A robot car runs on one lithium cell lying flat on its circuit board. This part holds it. Datum: the board's top face and the middle of the part's length.

- Cell: 14.2 mm diameter, 49.5 mm long including a plus button of 5 x 1 mm. It goes in from above, by hand, and must stay in when the car is dropped.
- Contacts: at each end a tag 0.3 mm thick, centred 9 mm up, its outer face at 27 mm. Its 1.2 mm leg goes down into the board.
- An eyelet of 2.8 mm clamps each tag, gripping 1.4 mm in all, and is rolled to 4.6 mm outside. The plus eyelet stands 0.8 mm in from its tag.
- A spring at the minus end pushes with 3 N.
- Board: 1.6 mm thick, with 3.2 mm holes 18 mm each side of the middle.
- Other parts stand 9.4 mm from the cell's line and 30 mm from the middle.
- The tags' solder joints may carry no load, and a cell put in backwards must not connect.

The cell has to snap in and stay, so I want lips that spring, and ABS does that in one moulding. The lips leave a 12.7 mm gap, so each gives way by 0.75 mm as the cell passes. A window in the floor lets the mould's core form their inner faces. Three cradle ribs at each end of it carry the cell and tie the walls that the lips grow from.

Two 3 mm studs pass through the board and are melted into 4.6 mm heads below. They take the loads, so the tags' joints don't. The end walls are 1.5 mm thick, with a 0.4 mm recess outside for the rolled eyelet. That leaves 1.1 mm, plus the tag, for the 1.4 mm grip.

At the plus end, two ribs stand 6.6 mm apart and 0.6 mm proud of the eyelet. The 5 mm button passes between them; the flat end of a reversed cell can't. The body is 57 x 17 mm, inside the room given.

The part in build123d (millimetres):

```python
"""Cell holder. As staked: the studs' ends are melted into heads, which draw it onto the deck, so that its tags carry no load."""

from math import radians, sqrt, tan
from build123d import *

SIDES = (1, -1)  # left, right
STANDING = (Align.CENTER, Align.CENTER, Align.MIN)
HANGING = (Align.CENTER, Align.CENTER, Align.MAX)
DRAFT = 0.6  # degrees, on all mouldings
SLOPE = tan(radians(DRAFT))
LEAD_IN = 0.3
ROOT = 0.4  # radius in the mouldings' inside corners
BOARD_T = 1.6
CELL_D = 14.2
HOLDER_L = 57
HOLDER_W = 17
HOLDER_H = 14.4
HOLDER_CORNER = 3.5
HOLDER_END, HOLDER_SIDE, HOLDER_SIDE_H, HOLDER_FLOOR, CELL_Z = 1.5, 1.2, 7.7, 1.3, 9
CRADLE_W, CRADLE_H, CRADLE_PITCH, CRADLES = 1, 6.5, 2.8, 3  # at each end of the window: they carry the cell and tie the lips' walls
STUD_D = 3
STUD_X = 18
STUD_HEAD_D = 4.6
STUD_HEAD_H = 1.2
LIP_L, LIP_GAP, LIP_H, LIP_CORNER, LIP_DRAFT = 18.4, 12.7, 13.8, 1.3, 3
LIP_WINDOW_L = LIP_L + 0.2
EYELET_RECESS_D, EYELET_RECESS, WIRE_HOLE_D, WIRE_HOLE_AT = 6.4, 0.4, 2.2, (-5.2, 3.6)
EYELET_D = 2.8
EYELET_FLANGE = 0.8
EYELET_HOLE = EYELET_D + 0.2
TAG_T = 0.3
TAG_SLOT = (1, 1.4)
GUARD_W, GUARD_PITCH, GUARD_H, GUARD_PROUD = 1, 7.6, 12, 0.6  # ribs that lead the button over the plus eyelet's rim, and keep a reversed cell off it
BAY_X = HOLDER_L / 2 - HOLDER_END  # the end walls' inner faces
BAY_W = HOLDER_W - 2 * HOLDER_SIDE
LIP_CATCH_Z = CELL_Z + sqrt(BAY_W ** 2 - LIP_GAP ** 2) / 2
CELL_PLUS_X = -BAY_X + TAG_T + EYELET_FLANGE


def row(count, pitch, y=0):
    return [((i - (count - 1) / 2) * pitch, y) for i in range(count)]


def holder_body():
    with BuildPart() as holder:
        with BuildSketch(Plane.YZ) as end:
            Trapezoid(HOLDER_W, HOLDER_H, 90 - DRAFT, align=(Align.CENTER, Align.MIN))
            fillet(end.vertices().group_by(Axis.Y)[-1], HOLDER_CORNER)
        extrude(amount=HOLDER_L / 2, both=True)
        with BuildSketch(Plane.XZ):  # low side walls between the ends
            with Locations((0, HOLDER_SIDE_H)):
                Trapezoid(2 * BAY_X + 2 * (HOLDER_H - HOLDER_SIDE_H) * SLOPE, HOLDER_H - HOLDER_SIDE_H, 90 - DRAFT, rotation=180, align=(Align.CENTER, Align.MAX))
        extrude(amount=HOLDER_W, both=True, mode=Mode.SUBTRACT)
        with BuildSketch(Plane.XY.offset(HOLDER_SIDE_H)):
            Rectangle(2 * BAY_X, BAY_W)
        extrude(amount=HOLDER_FLOOR - HOLDER_SIDE_H, taper=DRAFT, mode=Mode.SUBTRACT)
        fillet(holder.edges().filter_by_position(Axis.Z, HOLDER_FLOOR - 0.01, HOLDER_FLOOR + 0.01).filter_by(Axis.X), ROOT)
        with BuildPart():
            with BuildSketch(Plane.XY.offset(HOLDER_FLOOR)):
                with Locations(*[(s * (LIP_WINDOW_L / 2 + CRADLE_W + k * CRADLE_PITCH), 0) for s in SIDES for k in range(CRADLES)]):
                    Rectangle(CRADLE_W, BAY_W + HOLDER_SIDE)
            extrude(amount=CRADLE_H - HOLDER_FLOOR, taper=DRAFT)
            with Locations((0, 0, CELL_Z + (BAY_W - CELL_D) / 2)):
                Cylinder(BAY_W / 2, HOLDER_L, rotation=(0, 90, 0), mode=Mode.SUBTRACT)
        with BuildPart():  # they reach round the cell, and spring apart as it is pressed in
            outer = HOLDER_W / 2 - CELL_Z * SLOPE
            with BuildSketch(Plane.YZ):
                with Locations((0, CELL_Z)):
                    Circle(outer)
                Trapezoid(HOLDER_W, CELL_Z, 90 - DRAFT, align=(Align.CENTER, Align.MIN))
                with Locations((0, CELL_Z)):
                    Circle(BAY_W / 2, mode=Mode.SUBTRACT)
                mouth = [(LIP_GAP / 2, CELL_Z), (LIP_GAP / 2, LIP_CATCH_Z), (LIP_GAP / 2 + LEAD_IN, LIP_H), (HOLDER_W, LIP_H), (HOLDER_W, 2 * LIP_H)]
                Polygon(*mouth, *[(-y, z) for y, z in mouth[::-1]], align=None, mode=Mode.SUBTRACT)
            extrude(amount=LIP_L / 2, both=True)
            with BuildSketch(Plane.XZ) as flank:
                with Locations((0, HOLDER_SIDE_H)):
                    Trapezoid(LIP_L, LIP_H - HOLDER_SIDE_H, 90 - LIP_DRAFT, align=(Align.CENTER, Align.MIN))
                fillet(flank.vertices().group_by(Axis.Y)[-1], LIP_CORNER)
            extrude(amount=HOLDER_W, both=True, mode=Mode.INTERSECT)
        with BuildSketch(Plane.XY.offset(CELL_Z)):  # window under the lips, for the mould's core
            Rectangle(LIP_WINDOW_L, BAY_W)
        extrude(amount=-CELL_Z, taper=-DRAFT, mode=Mode.SUBTRACT)
        with BuildPart() as guards:  # only the cell's button passes between them
            face, back = CELL_PLUS_X + GUARD_PROUD, -BAY_X - HOLDER_END / 2
            with BuildSketch(Plane.XY.offset(GUARD_H)):
                with Locations(*[((face + back) / 2, s * GUARD_PITCH / 2) for s in SIDES]):
                    Rectangle(face - back, GUARD_W)
            extrude(amount=HOLDER_FLOOR - GUARD_H, taper=-DRAFT)
            chamfer(guards.edges().group_by(Axis.Z)[-1].group_by(Axis.X)[-1], 1)
        for s in SIDES:
            with Locations(Plane((s * HOLDER_L / 2, 0, CELL_Z), z_dir=(s, 0, 0))):
                CounterBoreHole(EYELET_HOLE / 2, EYELET_RECESS_D / 2, EYELET_RECESS, HOLDER_END + 0.5)
            with Locations(Plane((s * HOLDER_L / 2, *WIRE_HOLE_AT), z_dir=(s, 0, 0))):
                Hole(WIRE_HOLE_D / 2, HOLDER_END + 0.5)
            with Locations((s * (BAY_X - TAG_SLOT[0] / 2), 0, 0)):  # slot for the tag's leg
                Box(*TAG_SLOT, CELL_Z, align=STANDING, mode=Mode.SUBTRACT)
    return holder.part


with BuildPart() as holder:
    add(holder_body())
    with Locations(*row(2, 2 * STUD_X)):
        Cone(STUD_D / 2 - BOARD_T * SLOPE, STUD_D / 2, BOARD_T, align=HANGING)
        with Locations((0, 0, -BOARD_T)):
            Cylinder(STUD_HEAD_D / 2, STUD_HEAD_H, align=HANGING)
    fillet(holder.edges().group_by(Axis.Z)[0], STUD_HEAD_H / 2)

result = holder.part
```
